Design the right half of a car charging connector's handle (mm from the front face's centre). The left half meets it in the upright middle plane with a lip 1.25 thick, 1.5 high, set in 1.65, and 2.4 pilot holes 10.5 back, 27.8 up and 28.2 down, and 7 inside the tail, 15.7 either side of its axis; they hold the nose's 47.5 neck, keyed 4 wide above and below, between a 68 flange and a 52 collar 3.6 apart, squeeze a boot's 52 cuff to 51 at 18.8 back, clear the boot's taper from 49 across at 26.5 back to 20 at 51.5, its tied end, 28 across, on to 59.5 and the 15 lead behind that, and hold a lead gland's 21 hexagon, 2.6 long between a 38 shoulder outside and a 25 collar inside, 145 back and 25 down on an axis dipping 28°. It carries a moulded-on soft pad, 68 x 30 at 80 back, and bears 150 N downwards 112 back, 160 N of lead pull and a car wheel's 5000 N, outdoors at -25 to +50 °C; 30,000 a year.

The wheel sets the inside. An empty 3 mm shell of about 20 mm mean radius, loaded over 150 mm, would see 0.318 x 33 N/mm x 20 = 210 N·mm per mm, or 6 x 210 / 3² = 140 MPa; PC-ABS bears about 55. So nine bulkheads cross it, ending flush with the seam to butt on matching ones in the left half. The first also squeezes the boot's cuff.

I choose injection-moulded PC-ABS V0, tough in the cold and flame retardant. Parted in the middle plane, the openings are half rounds and half a hexagon, which draw freely, and the bulkheads thin to 1.5 mm at the seam for draft.

The 3.2 mm front wall sits between the nose's flange and collar, and a 2.2 mm end wall holds the gland's hexagon. A rebate 1.7 mm deep takes the lip. Screw heads sink into wells. The pad lies in a 1 mm recess, keyed through four holes.

The model, in CadQuery:

```python
"""Right shell. The front face's centre is at (0, 0, 43); x points away from the seam, y up and z back."""

import cadquery as cq
from math import cos, pi, radians, sin, tan

WALL, RIB, DRAFT = 3, 1.4, 0.6
CLEAR_HOLE = 3.2
BOSS_D = 6.4
LEAD_D = 15
CUP_FLOOR = 3.5
FLANGE_D = 68
FLANGE_Z = 39.5
NECK_D = 47
TRAP_D = 52
END_WALL = 2.5
FRONT_WALL = 3.5
BOOT_WALL = 2.5
BOOT_LIP = 2
BOOT_Z = 55
TAIL, TAIL_D = cq.Location((0, -25, 188), (1, 0, 0), 28), 44
HANDLE_Z = CUP_FLOOR + FLANGE_Z
SECTIONS = [((FLANGE_D / 2, HANDLE_Z), (-FLANGE_D / 2, HANDLE_Z), FLANGE_D), ((33.5, 54), (-34, 54), 67), ((32.5, 67), (-33.5, 67), 65),
            ((32, 80), (-31.5, 80), 61), ((31.5, 93), (-27, 91), 55), ((30.5, 106), (-20, 101), 47), ((28.5, 121), (-17, 112), 41),
            ((25, 138), (-18, 124), 38), ((19, 155), (-20.5, 137), 37), ((11.5, 171), (-26, 151), 38), ((3, 185), (-34, 164), 40.5),
            (*((TAIL * cq.Location((0, side * TAIL_D / 2, 0))).toTuple()[0][1:] for side in (1, -1)), TAIL_D)]
ACROSS = cq.Location((0, 0, 0), (0, 1, 0), 90)
FRONT_SCREWS = [(cq.Location((0, y, 53.5)) * ACROSS, 11) for y in (27.8, -28.2)]
TAIL_SCREWS = [(TAIL * cq.Location((0, y, -7)) * ACROSS, 5.5) for y in (15.7, -15.7)]
PAD_OUTLINE = [(-4, 157.5), (-7.5, 153), (-7, 142), (-4.5, 118), (-3.5, 104), (1, 94), (8.5, 89.5), (16, 90), (21.5, 95), (23, 108.5), (20.5, 120), (16.5, 131.5), (11.5, 141.5), (5.5, 150.5)]
PAD_SUNK = 1
PAD_KEYS = [(9, 97.5), (8, 112), (6, 126), (2, 140)]
KEY_D = 3.2
NUB, NUB_D, NUB_W = (-34, 60), 7, 3
BULKHEADS = [(0, CUP_FLOOR + BOOT_Z + BOOT_LIP + 1.3, NECK_D + 1.6 * BOOT_WALL),
             (0, 75, 45), (0, 82, 37), (0, 90, 28), (0, 105, 18), (-1, 119, 19), (-3, 133, 19), (-6.5, 147, 19), (-11, 160, 19)]
GLAND_HEX = 21
GLAND_BORE = LEAD_D + 0.8
GLAND_IN = -15


def widening(length):
    """What draft adds to a diameter over this length."""
    return 2 * abs(length) * tan(radians(DRAFT))


def post(d, root, tip):
    """A drafted boss or cored hole along z, d across at its tip."""
    radii = [(d + widening(tip - root)) / 2, d / 2]
    if tip < root:
        radii.reverse()
    return cq.Solid.makeCone(radii[0], radii[1], abs(tip - root), cq.Vector(0, 0, min(root, tip)))


def rod(d, z0, z1):
    return cq.Workplane("XY", origin=(0, 0, z0)).circle(d / 2).extrude(z1 - z0).val()


def turned(*profile):
    """A round body from (diameter, z) corners."""
    return (
        cq.Workplane("XZ")
        .polyline([(d / 2, z) for d, z in profile])
        .close()
        .revolve(360, (0, 0, 0), (0, 1, 0))
        .val()
    )


def block(width, height, z0, z1):
    """A rib or pocket that narrows from z0 to z1."""
    less = widening(z1 - z0)
    return (
        cq.Workplane("XY", origin=(0, 0, z0))
        .rect(width, height)
        .workplane(offset=z1 - z0)
        .rect(width - less, height - less)
        .loft(ruled=True)
        .val()
    )


def over(place):
    """All that lies over the xy plane of a place."""
    return cq.Workplane("XY").box(1000, 1000, 1000, centered=(True, True, False)).val().moved(place)


def handle_body(inset):
    wires = []
    for top, bottom, width in SECTIONS:
        top, bottom = cq.Vector(0, *top), cq.Vector(0, *bottom)
        middle = (top + bottom) * 0.5
        up = (top - bottom) * 0.5 - (top - bottom).normalized() * inset
        side = cq.Vector(inset - width / 2, 0, 0)
        points = [middle + side * cos(k * pi / 8) + up * sin(k * pi / 8) for k in range(16)]
        edge = cq.Edge.makeSpline(points, periodic=True, parameters=list(range(17)))
        wires.append(cq.Wire.assembleEdges([edge]))
    return cq.Workplane(obj=cq.Solid.makeLoft(wires))


def seam_slab(inset, height):
    """The handle's outline at the seam, extruded along x."""
    face = handle_body(inset).intersect(over(ACROSS)).faces("<X").val()
    return cq.Workplane(obj=cq.Solid.extrudeLinear(face, cq.Vector(height, 0, 0)))


def handle_lip(outer, inner, height):
    """The lap along the handle's seam, between the screw bosses."""
    return (
        seam_slab(outer, height)
        .intersect(over(cq.Location((0, 0, HANDLE_Z + 16 - height))))
        .cut(over(TAIL * cq.Location((0, 0, GLAND_IN - 5 + height))))
        .cut(seam_slab(inner, 2 * height))
    )


def pad_prism():
    return (
        cq.Workplane("YZ", origin=(5, 0, 0))
        .spline(PAD_OUTLINE, periodic=True, makeWire=True)
        .extrude(FLANGE_D / 2)
    )


def pad_room():
    """All that lies over the floor of a pad's recess."""
    return pad_prism().cut(handle_body(PAD_SUNK)).faces("%BSPLINE").edges().fillet(PAD_SUNK / 2)


def key_places():
    """On the inside of the right shell's wall, z pointing out."""
    inside = handle_body(WALL).val()
    places = []
    for y, z in PAD_KEYS:
        line = cq.Edge.makeLine(cq.Vector(0, y, z), cq.Vector(FLANGE_D, y, z))
        x = max(v.X for v in line.intersect(inside).Vertices())
        places.append(cq.Location((x, y, z)) * ACROSS)
    return places


def pad_keys():
    """Holes through the wall, countersunk from inside, that the pad's melt fills."""
    key = turned((0, -1.5), (KEY_D + 2, -1.5), (KEY_D, 1.2), (KEY_D, WALL), (0, WALL))
    return [key.moved(place) for place in key_places()]


def trim_ends(body, front, tail):
    front_place = cq.Location((0, 0, HANDLE_Z + front), (0, 1, 0), -DRAFT)
    tail_place = TAIL * cq.Location((0, 0, -tail), (0, 1, 0), DRAFT)
    return body.intersect(over(front_place)).cut(over(tail_place))


def handle_room():
    room = trim_ends(handle_body(WALL), FRONT_WALL - 0.25, END_WALL - 0.25)
    for y, z, opening in BULKHEADS:
        place = cq.Location((0, y, z))
        room = room.cut(block(RIB + 0.8, 2 * FLANGE_D, FLANGE_D / 2, -1).moved(place * ACROSS))
        room = room.union(rod(opening, -WALL, WALL).moved(place))
    # the rib in front of the gland's inner end
    room = room.cut(block(2.2, TAIL_D, TAIL_D / 2, -1).moved(TAIL * cq.Location((0, 0, GLAND_IN - 1.2)) * ACROSS))
    for place, seat in FRONT_SCREWS + TAIL_SCREWS:
        room = room.cut(post(BOSS_D, FLANGE_D / 2, -1).moved(place))
        room = room.cut(post(BOSS_D + 2, FLANGE_D / 2, seat - 2).moved(place))
    return room


def half_handle():
    gland_hex = (
        cq.Workplane("XY")
        .polygon(6, (GLAND_HEX + 0.2) / cos(pi / 6))
        .extrude(-WALL)
        .rotate((0, 0, 0), (0, 0, 1), 30)
        .val()
    )
    trap = cq.Workplane("XY", origin=(0, 0, HANDLE_Z)).box(4.2, TRAP_D - 0.5, FRONT_WALL, centered=(True, True, False))
    shell = (
        trim_ends(handle_body(0).intersect(over(ACROSS)), 0.02, 0.02)
        .union(post(NUB_D, 0, NUB_W / 2).moved(cq.Location((0, *NUB)) * ACROSS))
        .cut(handle_room())
        .cut(pad_room())
        .cut(rod(NECK_D + 0.6, HANDLE_Z, HANDLE_Z + FRONT_WALL + 1))
        .cut(trap)
        .cut(gland_hex.moved(TAIL))
        .cut(rod(GLAND_BORE + 0.4, GLAND_IN - 3, GLAND_IN).moved(TAIL))
    )
    for key in pad_keys():
        shell = shell.cut(key)
    return shell


shell = half_handle().cut(handle_lip(WALL / 2, WALL + 0.5, 1.7))
for place, seat in FRONT_SCREWS + TAIL_SCREWS:
    shell = shell.cut(post(CLEAR_HOLE, 0, seat).moved(place))
    shell = shell.cut(post(5.8, FLANGE_D / 2, seat).moved(place))

result = shell
```
